We need a lid for the cable side of a robot's forearm, 1,500 a year. It hides and guards the wiring and the tail of a motor, and must carry on the line of the painted casting.

Datum: the wrist axis and the forearm's middle plane; z runs toward the tool. The casting offers a flat seat 36.5 mm from the middle plane. It is about 84 to 87 mm wide and ends in a radius of about 43 about the wrist axis. M3 threads stand in the seat at (x, z) = (0, 38), (±37.5, -36) and (±34, -128).

The next link turns behind z = -135.9 and must not be touched. The motor's tail, 40 mm across, reaches 41 mm from the middle plane at (13, -98), and cables need 10 mm over its middle. Loads are knocks and handling, in a dry hall. Fitters remove it for service.

A curved, light shell in this number is an injection moulding. I take PC-ABS for its toughness, 2.5 mm thick, and paint it to match the casting.

The outside follows the casting's section and rounds off about the wrist axis. It swells on the way, and over the motor's middle its inside lies about 52 mm from the middle plane, which leaves the cables 11 mm. Toward both ends it falls to 50 mm or less outside. The rear edge ends at about z = -135, just short of the turning link.

Five pillars of 9.4 mm stand on the casting's seat. The front three run into the wall; the rear two stand about 0.8 mm off the side wall, each tied to it by a 1.5 mm rib. Behind each of these two ribs the plastic is solid as far as the rear wall: a slit left there would be only 0.5 to 0.7 mm wide and about 3 mm deep, too thin for the mould's steel. The side is about 4.5 mm thick at these two places, so a slight sink may show near the rear edge. The screws have a shoulder that passes a 3.5 mm floor and seats on the metal, to spare the plastic. The shoulder is 3.6 mm long: a floor of 3.6 mm would be squeezed if it were moulded or painted any thicker. The 0.1 mm between them leaves the lid that much play. Their heads sink into 6.6 mm wells. The two rear wells run out as open notches at the rear edge. Pillars taper by about 1° and wells by 0.8°, to leave the mould.

The model, in CadQuery:

```python
"""Forearm cable cover."""

import math
import cadquery as cq

J4_SEAM = 164.5
FOREARM = 300
COVER_WALL = 2.5
SEAM = 0.8
FORK_BACK = J4_SEAM + SEAM / 2 - FOREARM
FORK_SEAT = 36.5
# rows of z, x0, x1, half, sag, corner, bow, swell
FORK = [(FORK_BACK - 4, -43, 43, 48.5, 3, 8, 2.2, 0), (-118, -44, 44, 50, 3, 8, 2.2, 2), (-95, -44.5, 44.5, 50.5, 3, 8, 2.2, 5),
        (-60, -45, 45, 50.5, 3, 8, 2.2, 5.5), (-38, -44.7, 44.7, 50.3, 3, 8, 2.2, 3.5), (-18, -44.2, 44.2, 50, 3, 8, 2.2, 0), (0, -44, 44, 50, 3, 8, 2.2, 0)]
FORK_SCREWS = [(0, 38), (37.5, -36), (-37.5, -36), (34, -128), (-34, -128)]  # x and z
PILLAR_D, PILLAR_FLOOR, PILLAR_RIB, WELL_D = 9.4, 3.5, 1.5, 6.6  # the floor is 0.1 thinner than the screw's shoulder is long
NOTCH = (12, 6.8, 9.6)  # a well that is open to one side: length, width, and width over its wall
COVER_SCREW = (6, 4, 4.5)  # head, shoulder, length of the M3 thread: the shoulder seats on metal and spares the plastic


def section(row):
    """A cushion outline: bowed back and front, crowned sides, round corners."""
    z, x0, x1, half, sag, corner, bow, swell = row
    depth, crease = (x1 - x0) / 2, half - sag
    edge = depth - bow
    s, t = corner / crease, corner / edge
    peak = lambda top, low, share: (2 * top - low * (1 - share)) / (1 + share)
    peaks = [cq.Vector(peak(depth, edge, s), 0), cq.Vector(0, peak(half, crease, t)),
             cq.Vector(-peak(depth, edge, s), 0), cq.Vector(0, -peak(half + swell, crease, t))]
    corners = [cq.Vector(i * edge, j * crease) for i, j in ((1, 1), (-1, 1), (-1, -1), (1, -1))]
    toward = lambda c, k: corners[c % 4] + (peaks[k % 4] - corners[c % 4]) * (s, t)[k % 2]
    edges = []
    for k in range(4):
        edges += [cq.Edge.makeBezier([toward(k - 1, k), peaks[k], toward(k, k)]),
                  cq.Edge.makeBezier([toward(k, k), corners[k], toward(k, k + 1)])]
    return cq.Wire.assembleEdges(edges)


def even(rows, step):
    """Rows at even steps, on curves through the given ones that never overshoot them."""
    rates = [[(v - u) / (b[0] - a[0]) for u, v in zip(a, b)] for a, b in zip(rows, rows[1:])]
    slopes = [rates[0], *([2 * p * q / (p + q) if p * q > 0 else 0 for p, q in zip(a, b)] for a, b in zip(rates, rates[1:])), rates[-1]]
    first, last = rows[0][0], rows[-1][0]
    count, out = round((last - first) / step), []
    for i in range(count + 1):
        z = first + (last - first) * i / count
        k = sum(r[0] < z for r in rows[1:-1])
        h = rows[k + 1][0] - rows[k][0]
        t = (z - rows[k][0]) / h
        out.append(tuple((1 + 2 * t) * (1 - t) ** 2 * a + t * (1 - t) ** 2 * h * p + t * t * (3 - 2 * t) * b + t * t * (t - 1) * h * q
                         for a, b, p, q in zip(rows[k], rows[k + 1], slopes[k], slopes[k + 1])))
    return out


def inset(rows, wall):
    """The rows of the room behind a wall."""
    out = []
    for k, (z, x0, x1, half, sag, corner, bow, swell) in enumerate(rows):
        a, b = rows[max(k - 1, 0)], rows[min(k + 1, len(rows) - 1)]
        back, front, side = (wall * math.hypot(1, (b[i] - a[i]) / (b[0] - a[0]) * (k < len(rows) - 1)) for i in (1, 2, 3))
        out.append((z, x0 + back, x1 - front, half - side, sag * (1 - 3 * wall / (x1 - x0)), max(corner - 0.7 * wall, 2), bow, swell))
    return out


def limb(rows, wall=0.0, step=12):
    """A link lofted through its rows, and rounded about the joint at the last of them."""
    rows = inset(even(rows, step), wall)
    link = cq.Solid.makeLoft([section(r).moved(cq.Location((0, 0, r[0]))) for r in rows])
    behind = cq.Solid.makeBox(100, 200, 20, cq.Vector(-100, -100, -10))
    half = cq.Face.makeFromWires(section(rows[-1])).intersect(behind).Faces()[0]
    dome = cq.Solid.revolve(half, 180, cq.Vector(0, 0, 0), cq.Vector(0, 1, 0))
    return cq.Workplane(obj=link.fuse(dome))


def ahead(z):
    return (cq.Workplane("YZ")
            .polyline([(-20, z - 0.5), (-70, z + 1), (-70, 60), (-20, 60)]).close()
            .extrude(60, both=True))


def pillar(x, z):
    """A screw pillar with its rib to the wall."""
    outward = (0, 0, 1) if z > 0 else (math.copysign(1, x), 0, 0)
    cone = cq.Solid.makeCone(PILLAR_D / 2, PILLAR_D / 2 + 0.7, 41, cq.Vector(x, -FORK_SEAT, z), cq.Vector(0, -1, 0))
    return (cq.Workplane(cq.Plane((x, -FORK_SEAT, z), outward, (0, -1, 0)))
            .center(10, 0).rect(20, PILLAR_RIB).extrude(40, taper=-1)
            .union(cq.Workplane(obj=cone)))


def well(x, z):
    r, top = COVER_SCREW[1] / 2 + 0.2, 45
    return (cq.Workplane("XY", origin=(x, -FORK_SEAT, z))
            .polyline([(0, 0), (r, 0), (r + 0.06, -PILLAR_FLOOR), (WELL_D / 2, -PILLAR_FLOOR),
                       (WELL_D / 2 + top * math.tan(math.radians(0.8)), -top), (0, -top)]).close()
            .revolve(360, (0, 0, 0), (0, 1, 0)))


def notch(x, z, floor, wide):
    return (cq.Workplane(cq.Plane((x, -FORK_SEAT - floor, z), (0, 0, -1), (0, -1, 0)))
            .center(NOTCH[0] / 2, 0).slot2D(NOTCH[0] + wide, wide).extrude(30, taper=-1))


zone = cq.Workplane("XZ", origin=(0, -FORK_SEAT, 0)).rect(150, 400).extrude(53.5)
skin = limb(FORK).intersect(ahead(FORK_BACK))
room = limb(FORK, COVER_WALL).intersect(ahead(FORK_BACK + COVER_WALL + 0.3))

# the wells of the two rear screws run out at the rear edge
for x, z in FORK_SCREWS[-2:]:
    skin = skin.cut(notch(x, z, PILLAR_FLOOR, NOTCH[1]))
    room = room.cut(notch(x, z, 0, NOTCH[2]))

# solid between the rear notches and the side wall, from rib to rear wall: a slit there is too thin for the mould's steel
fills = (cq.Workplane("XY", origin=(0, 0, FORK_BACK))
         .pushPoints([(41.5, -50), (-41.5, -50)]).rect(7, 40).extrude(-128.4 - FORK_BACK))
room = room.cut(fills)

for x, z in FORK_SCREWS:
    room = room.cut(pillar(x, z))

result = skin.intersect(zone).cut(room)
for x, z in FORK_SCREWS:
    result = result.cut(well(x, z))
```
